This piece closes the rear of an ankle drive's motor, holds the rotor's rear bearing, and carries the driver board. It is needed 80 times a year, four to a robot. Heights are from the drive's mounting face; the rear is negative.

The housing offers a 61 mm bore from −75 to −69. The windings end at −68 and the rotor drum at −64. The bearing is a 688, 16 across, from −70 to −65. Behind it a 22 mm ring magnet, bonded to the shaft once the shield is in, spins from −73 to −71.4.

The board is 49 across and its front face lies at −75, with solder tails toward you. Three M2 screws on a 42 mm circle, at 60, 180 and 300°, come through cap and board. Three 2 mm phase wires pass at x = −5.2, 0 and 5.2, y = 14.5, and a thermistor lead at (−14.5, 0). The shield must not short the board, and must come out again for service. The rotor weighs about 0.1 kg and turns at up to 5,200 rpm.

The shield is a round plug with a bearing seat, so it is turned from 6061 and drilled. Hard anodising insulates it from the board.

Its rim is 61.08 mm, a press in the 61 mm bore, and 6 mm long. That holds it without screws. The three M2 threads in the rim take the cap's screws, and a puller when it must come out. The ring magnet has to come off the shaft first: at 22 mm it can't pass the 14 mm opening under the bearing, and the shield would meet it after 0.3 mm and drag on it. A new magnet is bonded on afterwards.

The bearing seat stands in a 21 mm hub that rises 4 mm past the disc, into the free space under the rotor drum. The seat is 5.2 deep for a 5 mm bearing. The 0.2 left over keeps the bearings from being squeezed between their shoulders.

The rear face is recessed 3 mm inside a 37 mm circle, so the solder tails hang free while the board rests on the land outside it. A 24 mm well, 0.9 deeper, clears the magnet by 1 mm around and 0.3 above. The four lead holes are 4 mm, which leaves room for potting.

CAD program (OpenSCAD, mm):

```openscad
// Ankle end shield.

$fn = 180;

eps = 0.01;

LEAD_IN = 0.4;
RING_TIGHT = 0.01;
SHIELD_TIGHT = 0.08;
BEARING = [8, 16, 5, 10.6];  // bore, outside, width, inner ring
BULKHEAD = 6;
SHIELD = 6;
SHIELD_HUB = 4;
SHIELD_RECESS = 3;
BEARING_FLOAT = 0.2;
SENSOR_GAP = 2;
POLE_RING = [22, 1.6];
CAP_SCREWS = [60, 180, 300];
THERMISTOR_LEAD = [4, 1];

nose = [60, 5];  // pilot diameter, height
bearing_ring = [57, 0.5, 5];  // thread, pitch, length of the bearing ring
roller = [40, 56, 8];  // crossed roller bearing
gear = [54, 48, 26];  // outside, inside, length of the reducer's ring
stator = [60, 38, 26, 20];  // outside, bore, length, stack
board = [49, 42, 2];  // diameter, screw circle, thread
lead = [4, 2, 14.5, 5.2];  // of the phase leads: hole, wire, and row and pitch of their holes

roller_top = nose[1] - bearing_ring[2];
roller_foot = roller_top - roller[2];
wall_top = roller_foot - 1 - gear[2];
wall_foot = wall_top - BULKHEAD;
stator_top = wall_foot - 1;
shield_top = stator_top - stator[2] - 1;
shield_d = stator[0] + 1;
board_top = shield_top - SHIELD;
magnet_foot = board_top + SENSOR_GAP;
phases = [for (k = [-1, 0, 1]) [k * lead[3], lead[2]]];
thermistor = [-lead[2], 0];

outside = BEARING[1];
width = BEARING[2];
seat = (outside - RING_TIGHT) / 2;
lip = outside / 2 - 1;
top = shield_top + SHIELD_HUB;
rim = board[1] / 2 - board[2] - 0.5;
edge = (shield_d + SHIELD_TIGHT) / 2;
floor_z = top - width - BEARING_FLOAT;
recess = board_top + SHIELD_RECESS;
well = POLE_RING[0] / 2 + 1;
well_top = magnet_foot + POLE_RING[1] + 0.3;
hub = seat + 2.5;
seat_chamfer = 0.3;

function polar(radius, angle) = radius * [cos(angle), sin(angle)];

// Holes through the shield at each point.
module holes(points, d) {
    for (p = points)
        translate([p[0], p[1], board_top - eps])
            cylinder(d = d, h = SHIELD + 2 * eps);
}

module body() {
    rotate_extrude()
        polygon([
            [seat, top - seat_chamfer],
            [seat + seat_chamfer, top],
            [hub, top],
            [hub, shield_top],
            [edge - LEAD_IN, shield_top],
            [edge, shield_top - LEAD_IN],
            [edge, board_top],
            [rim, board_top],
            [rim, recess],
            [well, recess],
            [well, well_top],
            [lip, well_top],
            [lip, floor_z],
            [seat, floor_z]
        ]);
}

difference() {
    body();
    holes([for (a = CAP_SCREWS) polar(board[1] / 2, a)], board[2]);
    holes(phases, lead[0]);
    holes([thermistor], THERMISTOR_LEAD[0]);
}
```
